Design the bar that carries one of three hangers of a 65 kg robot under a cell's roof. Distances run along the bar from the cell's middle. It rests on two flat pads centred at 430 and 745, each with two M10 threads 25 mm either side of the bar's centre line. The hanger, 45 mm in diameter with an M12 thread, stands below the bar at 365 on the centre line; a 56 mm cap lies above it. Welding may leave the pads 3 mm from their true place. Their tops are then faced to the right height, and the bar must make up the rest, 3 mm in any level direction. When a robot arm hits its stop, the hanger loads the bar with up to 1,900 N. The robot's installers also want an M12 lifting eye at the inner end. 40 a year, indoors and dry.

The hanger sits 65 mm inside the first pad, so the bar bends there with 1,900 x 0.065 = 124 N m. A flat of 100 x 35, weakened by both screw holes, sees about 14 MPa. The size comes from the fixings instead: washer and head of an M10 screw stand 14 mm high and disappear in 16 mm deep counterbores, with 19 mm left below.

The four screw holes are 16 mm for M10 and the counterbores 32 for a 25 mm washer, so the bar shifts 3 mm each way. The hanger's hole is a plain 13.5.

Sawn 6061 flat bar serves 40 a year and needs no paint that would spoil its seats. It runs from 315 to 780. The lifting thread is in the inner end face, 35 mm to one side and 20 deep. A robot hoisted from it pulls across the thread, which a plain eye bolt must not bear: fit a swivel eye rated for at least 65 kg of side pull.

CAD program (CadQuery, mm):

```python
"""Front roof bar."""

import cadquery as cq

PITCH = {3: 0.5, 4: 0.7, 5: 0.8, 6: 1, 8: 1.25, 10: 1.5, 12: 1.75, 24: 3}
CORE = {3: 2.5, 4: 3.3, 5: 4.2, 6: 5, 8: 6.8, 10: 8.5, 12: 10.2, 24: 21}
CLEAR = {3: 3.4, 4: 4.5, 5: 5.5, 6: 6.6, 8: 9, 10: 11, 12: 13.5, 24: 26}
CELL = 1560
TUBE = 80
POST_AT = (CELL - TUBE) / 2
CROSS_AT = 475
DIAGONAL_AT = 430
BAR_W = 100
BAR_T = 35
BAR_FROM = 315
BAR_SCREWS = 25
BARS = {"right": (0, CROSS_AT, POST_AT, 780), "front": (240, DIAGONAL_AT, 745, 780), "left": (120, DIAGONAL_AT, 905, 935)}  # azimuth, two pads, end
BAR_EYE = (35, 20)
BAR_HOLE = 16
BAR_BORE = (32, 16)
HANGER_AT = 365


def tap(face, d, depth):
    """A blind thread, drilled three pitches deeper."""
    return face.cboreHole(CORE[d], d, depth, depth + 3 * PITCH[d])


PAD_HOLES = [(0, s * BAR_SCREWS) for s in (-1, 1)]


def bar_holes(which):
    return [(x, y) for x in BARS[which][1:3] for _, y in PAD_HOLES]


which = "front"

bar = (
    cq.Workplane("XY", origin=(BAR_FROM, 0, 0))
    .box(BARS[which][3] - BAR_FROM, BAR_W, BAR_T, centered=(False, True, False))
    .faces(">Z")
    .workplane(origin=(0, 0, BAR_T))
    .pushPoints(bar_holes(which))
    .cboreHole(BAR_HOLE, *BAR_BORE)
    .faces(">Z")
    .workplane(origin=(HANGER_AT, 0, BAR_T))
    .hole(CLEAR[12])
)

result = tap(
    bar.faces("<X").workplane(origin=(BAR_FROM, BAR_EYE[0], BAR_T / 2)),
    12,
    BAR_EYE[1],
)
```
